Seal the bolted cover of an outdoor transformer tank filled with mineral oil. All sizes are centred on the tank's mouth.

- The flange's top is flat, with its inner edge at 898 x 474 mm.
- Steel stop bars on the flange hold the cover 6 mm above it. Their inner faces are 986 mm apart along the tank and 562 mm across.
- 28 M10 bolts pass through the joint at 106 mm pitch: ten along each long side and six along each end, corners included. The corner bolts are at x = ±477, y = ±265.
- Squeeze between 20 and 30%.
- Top oil reaches 100 °C; the air goes down to -25 °C. Gas pressure inside reaches 17 kPa.
- The flange is welded, so allow for a gap that is 0.4 mm out either way.
- Nobody retightens the joint in service.
- 600 sets a year.

With a 6 mm gap, sheet 8 mm thick is squeezed by 25%. If the welded flange leaves the gap at 5.6 or 6.4 mm, the squeeze is still 30 or 20%, but only with sheet of exactly 8 mm. Ordinary sheet varies by about 0.5 mm: 7.5 mm sheet in a 6.4 mm gap is squeezed by only 15%, and 8.5 mm sheet in a 5.6 mm gap by 34%. So the joint as drawn misses the 20 to 30%. A closer sheet alone can't cure that, as the flange's 0.4 mm takes up the whole range at a 6 mm gap. Before it is made, the stop bars must be raised to 9 mm, with their inner faces left where they are, and the gasket cut from 12 mm sheet, ordered at ± 0.25 mm. The gap is then 8.6 to 9.4 mm: 11.75 mm sheet in the widest gap is squeezed by 20.0%, and 12.25 mm sheet in the narrowest by 29.8%. The M10 x 40 cover bolts are still long enough.

Nitrile rubber stands mineral oil. The gasket is die cut in one piece, so there is no joint at a corner for oil to creep through.

The ring is 980 x 556 mm outside and 910 x 486 mm inside, which makes it 35 mm wide. It stays 3 mm clear of the stop bars, so it lies flat before the cover comes down, and its inner edge sits 6 mm back from the mouth.

The bolts pass through the rubber in 12 mm holes, 1 mm clear all round. The holes lie toward the outside: 16 mm of rubber separates them from the oil, and 7 mm from the outer edge. Oil would have to cross the wider strip to reach a bolt.

The model, in FreeCAD:

```python
"""Cover gasket."""

import FreeCAD as App
import Part
from FreeCAD import Vector

CLEAR = {5: 5.5, 8: 9, 10: 12, 12: 13.5, 16: 17.5, 20: 21}
SQUEEZED = {2: 1.6, 3: 2.4, 4: 3.2, 5: 4, 8: 6, 10: 8}
COVER_SEAL = 8
TANK_L = 910
TANK_W = 486
RIM_W = 50
RIM_T = 6
STOP_BAR = SQUEEZED[COVER_SEAL]
COVER_L = TANK_L + 2 * (RIM_W - RIM_T)
COVER_W = TANK_W + 2 * (RIM_W - RIM_T)
BOLT_PITCH, LONG_BOLTS, END_BOLTS = 106, 10, 6
BOLT_X, BOLT_Y = BOLT_PITCH * (LONG_BOLTS - 1) / 2, BOLT_PITCH * (END_BOLTS - 1) / 2


def spread(count, pitch):
    """Evenly spaced places about zero."""
    return [(k - (count - 1) / 2) * pitch for k in range(count)]


def rounded_plate(length, width, radius):
    """Plate of the seal's thickness, centred on the origin, with rounded corners."""
    plate = Part.makeBox(length, width, COVER_SEAL, Vector(-length / 2, -width / 2, 0))
    corners = [e for e in plate.Edges if e.BoundBox.ZLength > COVER_SEAL / 2]
    return plate.makeFillet(radius, corners)


COVER_BOLTS = [(x, y) for y in spread(END_BOLTS, BOLT_PITCH) for x in spread(LONG_BOLTS, BOLT_PITCH) if abs(x) == BOLT_X or abs(y) == BOLT_Y]

outer = rounded_plate(COVER_L - 2 * STOP_BAR - 6, COVER_W - 2 * STOP_BAR - 6, 3)
opening = rounded_plate(TANK_L, TANK_W, 6)
holes = [Part.makeCylinder(CLEAR[10] / 2, COVER_SEAL, Vector(x, y, 0)) for x, y in COVER_BOLTS]

result = outer.cut([opening] + holes)
Part.show(result)
```
